This part carries a mower's blade motor and slides up and down with it to set the cutting height; from the centre of the motor's mounting face, z up and y to the rear, the motor is 62 mm across and 72 mm high, with a 22 mm register below the face and four M4 threads on a 38 mm circle. Two upright 8 mm rods stand at x ±36, y 75, their flanged bushes (12 mm barrels) entering from z 79 and z 109; an M8 lifting screw at x 0, y 92 needs a nut from z 79, a 6 x 3 mm magnet faces +x at x 70, y 26, z 85, and below, at z -3, a guard takes three screws at 36.5 mm radius while a rubber cuff seals round an 89 mm foot. The unit weighs 20 N, the screw lifts with 42 N, wet grass surrounds the outside, and 20,000 are needed a year.

The motor hangs 75 mm ahead of its rods, so the piece must be stiff as well as watertight. Glass-filled nylon in a plain two-plate mould gives cup, slider and bosses in one shot.

- **Cup:** wall and floor are about 3 mm. The foot is 89.2 mm across. Inside there is room for three 8.6 mm guard bosses, 1 mm from the motor.
- **Seal:** an O-ring groove, 1.15 mm deep, runs in the floor outside the motor's screws, so water at their holes goes no further.
- **Guides:** the bush bosses are 30 mm tall. The side force is (20 x 75 + 42 x 17) / 30 = 74 N. Ribs and cheeks, 2.2 mm thick, tie them to the cup. Each bush seat has a ring groove 0.05 mm deep, which has to be stripped off its core pin: 0.1 / 12 = 0.8%, where glass-filled nylon stands 1 to 2%. A groove 0.15 mm deep would take 0.3 / 12 = 2.5%. The rings on the bushes that snap into the grooves must be 0.05 mm high too, which is asked of the bushes' designer.
- **Nut:** a brass M8 insert is melted in from below, so lifting presses it further in.
- **Magnet:** it drops into an open pocket on an arm of the top plate.

The model, in CadQuery:

```python
"""Motor cup. It holds the blade motor, and slides on the guide rods.

z = 0 lies on the ground, 95 mm below the motor's mounting face; x and y start at the motor's axis.
Only DISC_Y, GUIDES and LIFT_Y count y from the mower's rear axle.
"""

import math
import cadquery as cq

DRAFT = 1
MID = (3.3, 4.6, 8.6)
DISC_Y = -235
BUSH, BUSH_SEAT, BUSH_BOSS = (16, 2, 7), 12, 17  # flange, its thickness, length in the boss
BUSH_RING = 0.05  # depth of the ring groove in a bush's seat, which is stripped off its core pin
GUIDES = (36, -160)
LIFT_Y = -143
CUP_R, CUP_Z, SLIDER_Z, SLIDER_TOP, HEIGHT_MAGNET = 46, 92, 174, 204, (70, 26, 180)
BLADE_MOTOR_PCD = 38
MOTOR_SEAL, MOTOR_SEAL_GROOVE = (50, 1.5), (2.1, 1.15)
GUARD_SCREWS = 36.5


def polar(radius, angle):
    return radius * math.cos(math.radians(angle)), radius * math.sin(math.radians(angle))


def ring_of(radius, count, start=0):
    return [polar(radius, start + 360 * k / count) for k in range(count)]


def turned(points, x, y):
    """A half section (r, z), revolved about the vertical through x, y."""
    return cq.Workplane("XZ").polyline(points).close().revolve(360, (0, 0, 0), (0, 1, 0)).translate((x, y, 0))


def bead(r, z, out):
    """The points of a low ring on a round face of radius r, in the order in which z rises."""
    return [(r, z - 0.7), (r + out, z - 0.2), (r + out, z + 0.2), (r, z + 0.7)]


def peg(x, y, root, tip, d, draft=DRAFT):
    """A round post from root to tip, d across at its tip."""
    long = abs(tip - root)
    base = d / 2 + long * math.tan(math.radians(draft))
    way = cq.Vector(0, 0, math.copysign(1, tip - root))
    return cq.Workplane(obj=cq.Solid.makeCone(base, d / 2, long, cq.Vector(x, y, root), way))


def pilot(x, y, mouth, floor, d):
    """The cored hole for a thread-forming screw, with its lead-in."""
    r = d / 2
    end = r - (floor - mouth) * math.tan(math.radians(0.5))
    return turned([(0, mouth), (r + 0.5, mouth), (r, mouth + 0.5), (end, floor), (0, floor)], x, y)


def rib(a, b, root, tip, thick, draft=0.5):
    """A rib from a to b in plan, thick at its tip."""
    dx, dy = b[0] - a[0], b[1] - a[1]
    grow = 2 * (tip - root) * math.tan(math.radians(draft))
    return (
        cq.Workplane("XY")
        .rect(math.hypot(dx, dy) + grow, thick + grow)
        .extrude(tip - root, taper=draft)
        .rotate((0, 0, 0), (0, 0, 1), math.degrees(math.atan2(dy, dx)))
        .translate(((a[0] + b[0]) / 2, (a[1] + b[1]) / 2, root))
    )


def bush_seats(x, y, low, high):
    """A seat for a bush at each end of a boss."""
    r, deep = BUSH_SEAT / 2, BUSH[2] + 0.5
    section = [(0, low), (r + 0.4, low), (r, low + 0.5), *bead(r, low + 2, BUSH_RING), (r, low + deep), (r - 1, low + deep),
               (r - 0.7, high - deep), (r, high - deep), *bead(r, high - 2, BUSH_RING), (r, high - 0.5), (r + 0.4, high), (0, high)]
    return turned(section, x, y)


CUP_FOOT = CUP_R - 1.4

plate, lift = SLIDER_Z + 3, LIFT_Y - DISC_Y
gx, gy = GUIDES[0], GUIDES[1] - DISC_Y
guides = [(gx, gy), (-gx, gy)]
mx, my, mz = HEIGHT_MAGNET

cup = peg(0, 0, SLIDER_Z, CUP_Z, 2 * CUP_FOOT).faces("<Z").edges().chamfer(1)

# The slider's plate
slider = cq.Workplane("XY", origin=(0, 0, SLIDER_Z))
wing = (
    slider.polyline([
        (CUP_R + 0.9, 2), (gx + 9.5, gy + 9.5), (9, lift + 9),
        (-9, lift + 9), (-gx - 9.5, gy + 9.5), (-CUP_R - 0.9, 2),
    ])
    .close()
    .extrude(3)
    .edges("|Z").edges(">>Y[1]").fillet(9)
    .edges("|Z and >Y").fillet(6)
)
lug = (
    slider.center((30 + mx + 4.6) / 2, my)
    .rect(mx + 4.6 - 30, 11)
    .extrude(3)
    .edges("|Z").fillet(1)
)
cup = cup.union(slider.circle(CUP_R + 1).extrude(3)).union(wing).union(lug)

# Bosses for the guide rods, the lift and the height magnet
for x, y in guides:
    cup = cup.union(peg(x, y, plate - 1, SLIDER_TOP, BUSH_BOSS, 0.5))
cup = cup.union(peg(0, lift, plate - 1, SLIDER_Z + 14, 15))

tall = mz + 3 - (plate - 1)
inset = tall * math.tan(math.radians(DRAFT))
magnet_foot = cq.Sketch().rect(6.3, 10).vertices().fillet(1)
magnet_top = cq.Sketch().rect(6.3 - 2 * inset, 10 - 2 * inset).vertices().fillet(1 - inset)
cup = cup.union(
    cq.Workplane("XY", origin=(mx + 1.35, my, plate - 1))
    .placeSketch(magnet_foot, magnet_top.moved(cq.Location(cq.Vector(0, 0, tall))))
    .loft(ruled=True)
)

# Ribs and cheeks
cup = cup.union(rib((-gx, gy), (gx, gy), plate - 1, SLIDER_TOP - 2, 2.2))
cup = cup.union(rib((0, gy), (0, lift), plate - 1, SLIDER_Z + 12, 2.2))
cheek = rib((CUP_R - 1, 8), (gx + 2, gy), plate - 1, SLIDER_TOP - 2, 2.2).intersect(
    cq.Workplane("YZ")
    .polyline([(0, plate - 1), (gy + 5, plate - 1), (gy + 5, SLIDER_TOP), (gy - 12, SLIDER_TOP - 1), (8, plate + 2)])
    .close()
    .extrude(60)
)
cup = cup.union(cheek).union(cheek.mirror("YZ"))

# The motor's room
cup = cup.cut(peg(0, 0, plate + 40, CUP_Z + 3, 2 * CUP_R - 8.6))

# Posts for the guard's screws
guard_screws = ring_of(GUARD_SCREWS, 3, 90)
for x, y in guard_screws:
    cup = cup.union(peg(x, y, CUP_Z + 2, CUP_Z + 14, MID[2]))
    cup = cup.union(rib((x, y), (x * 1.18, y * 1.18), CUP_Z + 2, CUP_Z + 13, 4))
for x, y in guard_screws:
    cup = cup.cut(pilot(x, y, CUP_Z, CUP_Z + 11.5, MID[0]))

# Holes for the motor's collar and screws
floor = cq.Workplane("XY", origin=(0, 0, CUP_Z))
cup = cup.cut(floor.circle(22.2 / 2).extrude(3))
cup = cup.cut(floor.pushPoints(ring_of(BLADE_MOTOR_PCD / 2, 4, 45)).circle(4.4 / 2).extrude(3))

for x, y in guides:
    cup = cup.cut(bush_seats(x, y, SLIDER_Z, SLIDER_TOP))

# A tapered hole, into which a heat-set insert melts
cup = cup.cut(pilot(0, lift, SLIDER_Z, SLIDER_Z + 12, 9))
cup = cup.cut(peg(0, lift, SLIDER_Z + 12, SLIDER_Z + 14, 8.4, 3))

# The height magnet's pocket
cup = cup.cut(
    cq.Workplane("XY")
    .box(3.1, 6.1, 7, centered=(False, True, False))
    .edges("|X and <Z").fillet(3)
    .translate((mx, my, mz - 3))
)

# The groove for the motor's seal
middle, (wide, deep) = sum(MOTOR_SEAL) / 2, MOTOR_SEAL_GROOVE
cup = cup.cut(
    cq.Workplane("XY", origin=(0, 0, CUP_Z + 3 - deep))
    .circle(middle + wide / 2)
    .circle(middle - wide / 2)
    .extrude(deep)
)

result = cup
```
